We need the border that finishes the front of a benchtop chemistry machine and hides the edges of its covers. Measure x from the cabinet's left side and z from the bench. The cabinet front runs from x 0 to 520 and z 15 to 576. A flat panel lies behind the border. The modules on that panel fill x 47 to 488 and z 46.5 to 531, and must come off forwards.

M4 fixings of a trim pillar pass through at x 28, z 50, 280 and 500; those of a drip tray at x 80, 290 and 470, z 26. A push button with a 19 mm barrel and 25 mm head sits at x 489, z 553. No fixing of the border itself may show. It sees splashes of solvent and wiping. 60 a year.

The border is flat, so one laser-cut blank of 1.5 mm DC01 steel does it, powder-coated against splashes. It covers the whole 520 × 561 mm front.

The window runs from x 46 to 492 and z 45 to 536. That clears the modules by 1 mm on the left, 4 on the right and 5 at the top, and leaves strips 46, 28, 40 and 30 mm wide at left, right, top and bottom. Its corners have a 3 mm radius.

The button goes into the top strip through a 19.3 mm hole. About 7 mm of metal stays below the hole, and the 25 mm head lies wholly on the strip. Six 4.5 mm holes pass the M4 fixings of pillar and tray. There are no other holes: the border can be held by studs welded to its back, so nothing shows.

CAD program (OpenSCAD, mm):

```openscad
// Front frame.

$fn = 96;

WIDTH = 520;
FLOOR = 15;
TOP = 576;
SKIN = 1.5;
FRAME_WINDOW = [46, 492, 45, 536];  // x0, x1, z0, z1
POWER_BUTTON = [489, 553];
PILLAR_STUDS = [for (z = [50, 280, 500]) [28, z]];
TRAY_STUDS = [for (x = [80, 290, 470]) [x, 26]];

STUD_HOLE = 4.5;
BUTTON_HOLE = 19.3;

// A rectangle from x0, z0 to x1, z1 with corners of radius r.
module rounded(x0, x1, z0, z1, r) {
    translate([x0 + r, z0 + r])
        offset(r = r)
            square([x1 - x0 - 2 * r, z1 - z0 - 2 * r]);
}

module holes(d, spots) {
    for (spot = spots)
        translate(spot)
            circle(d = d);
}

// Drawn with x to the right and z up, then stood up to look to the front.
rotate([90, 0, 0])
    linear_extrude(height = SKIN)
        difference() {
            rounded(0, WIDTH, FLOOR, TOP, 1.5);
            rounded(FRAME_WINDOW[0], FRAME_WINDOW[1], FRAME_WINDOW[2], FRAME_WINDOW[3], 3);
            holes(STUD_HOLE, concat(PILLAR_STUDS, TRAY_STUDS));
            holes(BUTTON_HOLE, [POWER_BUTTON]);
        }
```
